The gripper's two jaws need a common mount on the end of their hydraulic cylinder. Zero is the centre of the cylinder's end face.

The face is 70 mm across with six M6 threads, 14 mm deep, on a 55 mm circle; M6 × 50 screws are in stock. A 22 mm piston rod comes out through the middle. Round it, flush with the face, sits the cylinder's loose gland, 43.5 mm across. Only this mount keeps it in, against up to 17.6 kN when oil at 140 bar drives the 40 mm piston to its open stop. The jaws turn on 16 mm pins, 90 mm either side of the axis and 19 mm ahead of the face. Each jaw is 22.2 mm thick, opens 24 degrees, and its heel reaches up to 19 mm inward from the pin.

Gripping hard, the rod pulls 10.5 kN, and each pin pushes back toward the cylinder with half of that. Squads also stow tools between the jaws, on two M6 screws 50 mm either side of the axis. The weight hangs at the far end of a 3 m arm, so every gram counts. Outdoor use; 12 a year.

Weight at the arm's tip rules out a steel block, and the load suits a strong aluminium. The worst section is at the rod's hole, where 41 × 38 mm of metal is left. There 5.3 kN at 90 mm gives about 48 MPa, easy for 7075-T6. The part is milled from solid, since 12 a year justify nothing else.

It is a bar with round ends, 218 mm over all, 38 mm deep and 64 mm thick. Each end has a slot 23.4 mm wide, which gives the jaw about 0.6 mm a side and leaves two cheeks of 20 mm to hold the pin from both sides. The slot's floor is 29 mm from the pin, clear of the swinging heel.

The rod passes through a 23 mm hole, and the metal round it holds the gland in. The six screws share the gland's 17.6 kN, 2.9 kN each, which is easy for M6; the oil's pressure must be let off before they are loosened. The six screws go through the full 38 mm, which leaves 12 mm of their length in the cylinder. Two M6 threads, 18 mm deep, take the stowed tools.

CAD program (build123d, mm):

```python
"""Crosshead. The origin lies midway between the jaw pins, 19 mm ahead of the cylinder's end face.
x points away from the cylinder, y from pin to pin, and z along the pins."""

import math
from build123d import *

PITCH = {3: 0.5, 4: 0.7, 5: 0.8, 6: 1, 8: 1.25, 10: 1.5, 12: 1.75}
TAP_DRILL = {3: 2.5, 4: 3.3, 5: 4.2, 6: 5, 8: 6.8, 10: 8.5, 12: 10.2}
CLEAR = {3: 3.4, 4: 4.5, 5: 5.5, 6: 6.6, 8: 9, 10: 11, 12: 13.5}
JAW_ROD = 22
TOOL_SCREW_Y = 50
CROSSHEAD_L, CROSSHEAD_T, CROSSHEAD_PCD, FORK_Y, FORK_W, FORK_R = 38, 64, 55, 61, 23.4, 7
JAW_Y = 90
JAW_PIN = 16
X = Vector(1, 0, 0)
Z = Vector(0, 0, 1)
CUT = Mode.SUBTRACT


def sin(angle):
    return math.sin(math.radians(angle))


def cos(angle):
    return math.cos(math.radians(angle))


def tan(angle):
    return math.tan(math.radians(angle))


def polar(radius, angle, centre=(0, 0)):
    return centre[0] + radius * cos(angle), centre[1] + radius * sin(angle)


def bolt_circle(diameter, count, start=0, centre=(0, 0)):
    return [polar(diameter / 2, start + 360 * k / count, centre) for k in range(count)]


def frame(origin, z, x=None):
    return Plane(origin=origin, x_dir=x, z_dir=z).location


def outline(corners):
    """A face through corners (x, y), or (x, y, radius) where one is rounded."""
    points, ends = [Vector(c[0], c[1]) for c in corners], []
    if sum(a.cross(b).Z for a, b in zip(points, points[1:] + points[:1])) < 0:
        points, corners = points[::-1], corners[::-1]
    for k, corner in enumerate(corners):
        here = points[k]
        back, on = (points[k - 1] - here).normalized(), (points[(k + 1) % len(points)] - here).normalized()
        half, radius = back.get_angle(on) / 2, corner[2] if len(corner) > 2 else 0
        if radius:
            crown = here + (back + on).normalized() * (radius / sin(half) - radius)
            ends.append((here + back * (radius / tan(half)), crown, here + on * (radius / tan(half))))
        else:
            ends.append((here,))
    edges = []
    for this, following in zip(ends, ends[1:] + ends[:1]):
        if len(this) == 3:
            edges.append(Edge.make_three_point_arc(*this))
        if (following[0] - this[-1]).length > 1e-6:
            edges.append(Edge.make_line(this[-1], following[0]))
    return Face(Wire(edges))


def oblong(x0, x1, y0, y1, radius=0):
    return outline([(x0, y0, radius), (x1, y0, radius), (x1, y1, radius), (x0, y1, radius)])


def holes(diameter, points):
    with Locations(*points):
        Circle(diameter / 2, mode=CUT)


def boss(diameter, at, along, length, mode=Mode.ADD):
    add(Solid.make_cylinder(diameter / 2, length, Plane(origin=at, z_dir=along)), mode=mode)


def drilled(diameter, at, along, depth):
    """A blind hole with the drill's point."""
    section = Plane.XZ * outline([(0, 0), (diameter / 2, 0), (diameter / 2, depth), (0, depth + diameter / 2 / tan(59))])
    add(frame(at, along) * Solid.revolve(section, 360, Axis.Z), mode=CUT)


def tapped(size, at, along, depth):
    """A blind thread, drilled two pitches deeper."""
    drilled(TAP_DRILL[size], at, along, depth + 2 * PITCH[size])
    boss(size, at, along, depth, CUT)


with BuildPart() as head:
    with BuildSketch():
        SlotCenterToCenter(2 * JAW_Y, CROSSHEAD_L, rotation=90)
        holes(JAW_PIN, [(0, -JAW_Y), (0, JAW_Y)])
    extrude(amount=CROSSHEAD_T / 2, both=True)
    with BuildSketch(Plane.YZ):
        for y0, y1 in ((FORK_Y, 2 * JAW_Y), (-2 * JAW_Y, -FORK_Y)):
            add(oblong(y0, y1, -FORK_W / 2, FORK_W / 2, FORK_R))
    extrude(amount=CROSSHEAD_L, both=True, mode=CUT)
    boss(JAW_ROD + 1, (-CROSSHEAD_L / 2, 0, 0), X, CROSSHEAD_L, CUT)
    for y, z in bolt_circle(CROSSHEAD_PCD, 6):
        boss(CLEAR[6], (-CROSSHEAD_L / 2, y, z), X, CROSSHEAD_L, CUT)
    for s in (-1, 1):  # for the tools that are carried between the jaws
        tapped(6, (0, s * TOOL_SCREW_Y, CROSSHEAD_T / 2), -Z, 18)

result = head.part
```
